Rear wheel of a pool robot's track; it is not driven.

- Datum: the wheel's inner face, 3 mm from the chassis wall; distances run outward.
- Track: rubbery belt, back 3 mm thick, 48 inner cogs to a turn at 7.66 mm pitch on the middle of the back. Cogs are 4.5 high, 3.6 wide at the root, and lie from 2.7 to 35.3 mm.
- Bearing: a plain bush, 28 mm outside and 30 long, pressed in from the inner face.
- Cap: seats at 36 mm and guides the cogs on that side. It has a 99.7 mm spigot and four 8 mm tongues at 90 degrees, whose barbs catch 11 mm below the seat.
- Load: up to 170 N across the axle when a track jams (two runs at 85 N).
- Speed 27 rpm, in sandy, chlorinated water.
- Quantity: 60,000 a year.

The belt fixes the outside: 48 grooves in a rim of 57 mm radius, each 4.7 mm deep for a 4.5 mm cog. A plain flange 2.5 mm thick closes the grooves at the inner face and keeps the belt from walking toward the chassis. The outer side stays open so that the belt slips on, and the cap closes it.

I mould it in PC-ABS, which is tough enough for knocks on pool steps. A solid wheel would sink and weigh too much, so a 3 mm web joins rim and hub. Four windows leave four spokes, each with a pair of 8 mm ribs, and they let sand and water out. The hub is 2.6 mm thick round the bush, and its seat narrows slightly outward for draft.

Both hollows draw straight, one from each side. Only the four openings for the cap's barbs need slides; they pierce the rim under the belt, where nothing shows.

The model, in CadQuery:

```python
"""Idler wheel."""

import math
import cadquery as cq


def polar(radius, angle):
    return radius * math.cos(math.radians(angle)), radius * math.sin(math.radians(angle))


WHEELBASE = 283.5
TRACK_BACK = 3
WHEEL_COGS = 48
STRAIGHT_COGS = 37
COG_W = 3.6
COG_H = 4.5
COG_PITCH = WHEELBASE / STRAIGHT_COGS  # on the middle of the belt's back, which keeps its length as it bends
PITCH_R = WHEEL_COGS * COG_PITCH / (2 * math.pi)
WHEEL_R = PITCH_R - TRACK_BACK / 2
WHEEL_W, WEB_AT, WEB_T, SPOKES, RIM_BORE = 36, 15, 3, 4, 50
TONGUES = 4
TONGUE_W = 8
SNAP_AT = 11
SNAP_WINDOW = 3.5
BUSH_D = 28
BUSH_L = 30


def half_section(profile):
    """A profile (r, z), revolved about z."""
    return cq.Workplane("XZ").polyline(profile).close().revolve(360, (0, 0), (0, 1))


def cogged_rim(less):
    """The wheel's outline, with a groove for each cog of the belt"""
    crest, root, step = WHEEL_R - less, WHEEL_R - COG_H - 0.2 - less, 360 / WHEEL_COGS
    mouth_w, floor_w = COG_W / 2 + 0.4 + less, COG_W / 2 - 0.6 + 0.9 * less
    flanks = [(crest, -mouth_w), (root, -floor_w), (root, floor_w), (crest, mouth_w)]
    return [polar(r, (k + 0.5) * step + math.degrees(side / r)) for k in range(WHEEL_COGS) for r, side in flanks]


def snap_window():
    """Through the wheel's rim, for a tongue of the cap"""
    inward = cq.Plane(origin=(WHEEL_R + 1, 0, WHEEL_W - SNAP_AT - SNAP_WINDOW / 2), xDir=(0, 1, 0), normal=(-1, 0, 0))
    return cq.Workplane(inward).rect(TONGUE_W + 0.8, SNAP_WINDOW + 0.3).extrude(WHEEL_R - RIM_BORE + 2, taper=1)


hub_r, web_top = BUSH_D / 2 + 2.6, WEB_AT + WEB_T

part = (
    cq.Workplane("XY")
    .workplane(offset=2)
    .polyline(cogged_rim(0.04))
    .close()
    .workplane(offset=WHEEL_W - 2)
    .polyline(cogged_rim(0.36))
    .close()
    .loft(ruled=True)
)
part = part.union(cq.Workplane("XY").circle(WHEEL_R).extrude(2.5))

# outer hollow, and the windows that the cap snaps into
hollow = [(0, web_top), (RIM_BORE - 0.2, web_top), (RIM_BORE, WHEEL_W - 0.6), (RIM_BORE + 0.4, WHEEL_W), (0, WHEEL_W)]
part = part.cut(half_section(hollow))
for k in range(TONGUES):
    part = part.cut(snap_window().rotate((0, 0, 0), (0, 0, 1), k * 360 / TONGUES))

# inner hollow
inner_r, inner_h = RIM_BORE - 0.2, WEB_AT + 1
part = part.cut(
    half_section([(0, -1), (inner_r + inner_h * math.tan(math.radians(1)), -1), (inner_r, WEB_AT), (0, WEB_AT)])
)

# hub, ribbed spokes, and the seat of the bush
part = part.union(
    half_section([(0, 0), (hub_r - 0.2, 0), (hub_r, WEB_AT), (hub_r, web_top), (hub_r - 0.2, BUSH_L), (0, BUSH_L)])
)
ribs = (
    cq.Workplane("XY")
    .workplane(offset=web_top - 1)
    .pushPoints([((RIM_BORE + 9) / 2, y) for y in (-6, 6)])
    .rect(RIM_BORE - 18, 1.8)
    .extrude(9, taper=1)
)
window_mid = WEB_AT + WEB_T / 2
window = (
    cq.Workplane("XY")
    .workplane(offset=WEB_AT - 1)
    .polyline([(12, 12), (42, 12), (31, 31), (12, 42)])
    .close()
    .extrude(WEB_T + 2)
    .edges("|Z")
    .edges(">X or >Y")
    .fillet(5)
    .edges(cq.selectors.NearestToPointSelector((31, 31, window_mid)))
    .fillet(40)
    .edges(cq.selectors.NearestToPointSelector((12, 12, window_mid)))
    .fillet(4)
    .cut(cq.Workplane("XY").circle(hub_r + 3).extrude(WHEEL_W))
)
for k in range(SPOKES):
    turn = k * 360 / SPOKES
    part = part.union(ribs.rotate((0, 0, 0), (0, 0, 1), turn))
    part = part.cut(window.rotate((0, 0, 0), (0, 0, 1), turn))
part = part.cut(
    half_section([(0, -1), (BUSH_D / 2 + 1.5, -1), (BUSH_D / 2, 0.5), (BUSH_D / 2 - 0.3, BUSH_L + 1), (0, BUSH_L + 1)])
)

result = part
```
